Four sealed sockets for a robot's wrist cables need a closed home behind the elbow, where their leads enter a hollow spindle. The box mates with a round cap on the spindle's axis. Measured rearward from the cap's back face, that cap has a 66 mm spigot standing out by 2 mm and four M4 threads on an 85 mm circle. A slit rubber grommet, 66 mm across and 7 mm long, must be held against the spigot. Each socket has an M14 neck 16 mm long, a 19 mm collar and a 17 mm nut, and its plug comes in from behind. A flat plate stands 55 mm to one side of the axis. Loads are only those of plugging in, but spray must stay out. A year's output is 1,500.

Cap and grommet are round and share one axis, so the box is a pot turned from 6061 bar and anodised. A cast or drawn pot would need a tool and still want its bore machined.

The sockets set the diameter. On a 37 mm circle they stand 26 mm apart, which leaves 7 mm between collars. Inside, the nuts' corners come within 3 mm of the 62 mm bore. With 5 mm of wall the pot is 72 mm across, 19 mm clear of the plate.

At the open end the bore steps up to 66 mm for 9 mm. That takes the cap's spigot and the grommet, and the step keeps the grommet in place. A flange of 96 mm, 4 mm thick, takes the four screws.

The pot is 56 mm deep. Behind the socket necks that leaves 31 mm for the leads to bend toward the middle.

CAD program (build123d, mm):

```python
"""Junction box. It is turned about z, the spindle's axis. The cap's back face lies at z = 72, and rearward is -z."""

import math
from collections import namedtuple
from itertools import count
from build123d import *

Holes = namedtuple("Holes", "side points d start end kind")  # kind: drill, tap, ream, sink, chamfer, mill, face, or seat (H7)
Flat = namedtuple("Flat", "side outline start end kind")  # kind: face (open all round) or pocket
Round = namedtuple("Round", "start outer inner tapers", defaults=[()])


def ring(count, circle, first=0.0, centre=(0, 0)):
    """Points spaced evenly on a circle of that diameter."""
    return [polar(circle / 2, first + 360 * k / count, centre) for k in range(count)]


def polar(radius, angle, centre=(0, 0)):
    return centre[0] + radius * math.cos(math.radians(angle)), centre[1] + radius * math.sin(math.radians(angle))


LEAD_IN = 0.5
SEAL_TAPER = 20
PITCH = {3: 0.5, 4: 0.7, 5: 0.8, 6: 1, 8: 1.25, 10: 1.5, 12: 1.75, 13.157: 1.337, 16: 2}
CLEAR = {3: 3.4, 4: 4.5, 5: 5.5, 6: 6.6, 8: 9, 10: 11, 12: 13, 16: 18}
J4_CAP_FACE = 80
SEAL_CAP_BACK, GROMMET_D, GROMMET_FOOT = 72, 66, 63
SEAL_CAP_THREADS = Holes("-Z", ring(4, 85), 4, SEAL_CAP_BACK, J4_CAP_FACE, "tap")
JUNCTION_END, JUNCTION_WALL = 16, 4
JUNCTION_BOX = Round(JUNCTION_END, [(72, SEAL_CAP_BACK - JUNCTION_WALL), (96, SEAL_CAP_BACK)], [(0, JUNCTION_END + JUNCTION_WALL), (62, GROMMET_FOOT), (GROMMET_D, SEAL_CAP_BACK)])
JUNCTION_SOCKET_HOLES = Holes("+Z", ring(4, 37, 45), 14.5, JUNCTION_END + JUNCTION_WALL, JUNCTION_END, "drill")
JUNCTION_HOLES = Holes("+Z", SEAL_CAP_THREADS.points, CLEAR[4], SEAL_CAP_BACK, SEAL_CAP_BACK - JUNCTION_WALL, "drill")
SKETCH_PLANE = {"X": Plane.YZ, "Y": Plane.XZ, "Z": Plane.XY}


def way(side):
    return Vector(*[float(side[0] + "1") * (side[1] == name) for name in "XYZ"])


def spot(side, point, level):
    """The point at that level along the side's axis."""
    place = list(point[:2])
    place.insert("XYZ".index(side[-1]), level)
    return Vector(*place)


def belt(circles, inset=0.0):
    """Lines and arcs round the circles of an outline: (start, middle or None, end)."""
    circles = [(Vector(u, v), r - inset) for u, v, r in circles]
    normals = []
    for (a, ra), (b, rb) in zip(circles, circles[1:] + circles[:1]):
        normals.append(math.atan2((b - a).Y, (b - a).X) - math.acos((ra - rb) / (b - a).length))
    rim = lambda k, angle: circles[k][0] + Vector(math.cos(angle), math.sin(angle)) * circles[k][1]
    parts = []
    for k, (_, r) in enumerate(circles):
        turn = math.copysign((math.copysign(1, r) * (normals[k] - normals[k - 1])) % math.tau, r)
        parts.append((rim(k, normals[k - 1]), rim(k, normals[k - 1] + turn / 2), rim(k, normals[k])))
        parts.append((rim(k, normals[k]), None, rim((k + 1) % len(circles), normals[k])))
    return parts


def sketch(outline, axis="Z", level=0.0, inset=0.0):
    with BuildSketch(mode=Mode.PRIVATE) as drawn:
        with BuildLine():
            for start, middle, end in belt(outline, inset):
                Line(start, end) if middle is None else ThreePointArc(start, middle, end)
        make_face()
    return Pos(spot(axis, (0, 0), level)) * (SKETCH_PLANE[axis] * drawn.sketch.face())


def block(axis, outline, start, end, draft=0.0, edge=0.0, inset=0.0):
    """An outline extruded along an axis, drafted toward its end, whose edge is rounded."""
    along = spot(axis, (0, 0), end - start).normalized()
    face = sketch(outline, axis, start, inset)
    with BuildPart(mode=Mode.PRIVATE) as part:
        extrude(face if face.normal_at().dot(along) > 0 else -face, abs(end - start), taper=draft)
        if edge:
            fillet(part.faces().sort_by(Axis((0, 0, 0), along))[-1].edges(), edge)
    return part.part


def spun(axis, point, profile):
    """A profile of (radius, level) or (radius, level, corner radius) revolved about a line along the axis."""
    with BuildPart(mode=Mode.PRIVATE) as part:
        with BuildSketch(Plane.XZ) as section:
            Polygon(*[p[:2] for p in profile], align=None)
            for p in profile:
                if len(p) == 3:
                    fillet(section.vertices().sort_by_distance((p[0], p[1], 0))[0], p[2])
        revolve(axis=Axis.Z)
    return Plane(spot(axis, point, 0), z_dir=way("+" + axis)).location * Rot(0, 0, 17) * part.part


def drill_point(d):
    return d / 2 / math.tan(math.radians(59))


def drilled(holes):
    """Diameter and depth of the drill that makes these holes, or goes before their tap or reamer."""
    depth = abs(holes.end - holes.start)
    if holes.kind == "tap":
        return round(holes.d - PITCH[holes.d] + 0.001, 1), depth + 3 * PITCH[holes.d]
    return (round(holes.d) - (0.2 if holes.d <= 13 else 0.5), depth + 1.5) if holes.kind == "ream" else (holes.d, depth + 0.5)


def cutter(holes):
    """The room that one hole takes, below z = 0."""
    r, depth = holes.d / 2, abs(holes.end - holes.start)
    core, deep = drilled(holes)
    point = [(core / 2, -deep), (0, -deep - drill_point(core))]
    profile = {
        "mill": [(r, 0), (r, -depth), (0, -depth)],
        "face": [(r, 0), (r, -depth), (0, -depth)],
        "seat": [(r + LEAD_IN, 0), (r, -LEAD_IN), (r, -depth), (0, -depth)],
        "sink": [(r, 0), (0, -r)],
        "chamfer": [(r + LEAD_IN, 0), (r - LEAD_IN, -2 * LEAD_IN), (0, -2 * LEAD_IN)],
        "drill": [(r, 0), *point],
    }.get(holes.kind, [(r, 0), (r, -depth), (core / 2, -depth), *point])
    return spun("Z", (0, 0), [(0, 0), *profile])


def mouths(holes, level=None, side=None):
    """A place for each hole, with z pointing out of it."""
    level = holes.start if level is None else level
    return [Plane(spot(holes.side, p, level), z_dir=way(side or holes.side)).location for p in holes.points]


def machine(*features):
    """Cuts faces, pockets and holes from the part that is being built."""
    for feature in features:
        if isinstance(feature, Flat):
            add(block(feature.side[1], feature.outline, feature.start, feature.end), mode=Mode.SUBTRACT)
        else:
            room = cutter(feature)
            add([place * room for place in mouths(feature)], mode=Mode.SUBTRACT)


def flank(start, steps, outward, tapers=()):
    """The points (radius, level) along the outside (1) or the bore (-1) of a turned piece, its corners broken."""
    points, cones = [], {level: (drop, drop / math.tan(math.radians(SEAL_TAPER))) for level, drop in tapers}
    for k, (d, end) in enumerate(steps):
        rises = [outward * (d - steps[j][0]) / 2 if 0 <= j < len(steps) else 9 for j in (k - 1, k + 1)]
        first, last = [cones.get(level, (LEAD_IN, LEAD_IN)) if rise > 0.9 and end - start > 1.4 and d > 0 else (0, 0) for rise, level in zip(rises, (start, end))]
        points += [(d / 2 - outward * first[0], start), (d / 2, start + first[1]), (d / 2, end - last[1]), (d / 2 - outward * last[0], end)]
        start = end
    return list(dict.fromkeys(points))


def turned(shape):
    bore = flank(shape.start, shape.inner or [(0, shape.outer[-1][1])], -1)
    return spun("Z", (0, 0), flank(shape.start, shape.outer, 1, shape.tapers) + bore[::-1])


with BuildPart() as box:
    add(turned(JUNCTION_BOX))
    machine(JUNCTION_SOCKET_HOLES, JUNCTION_HOLES)

result = box.part
```
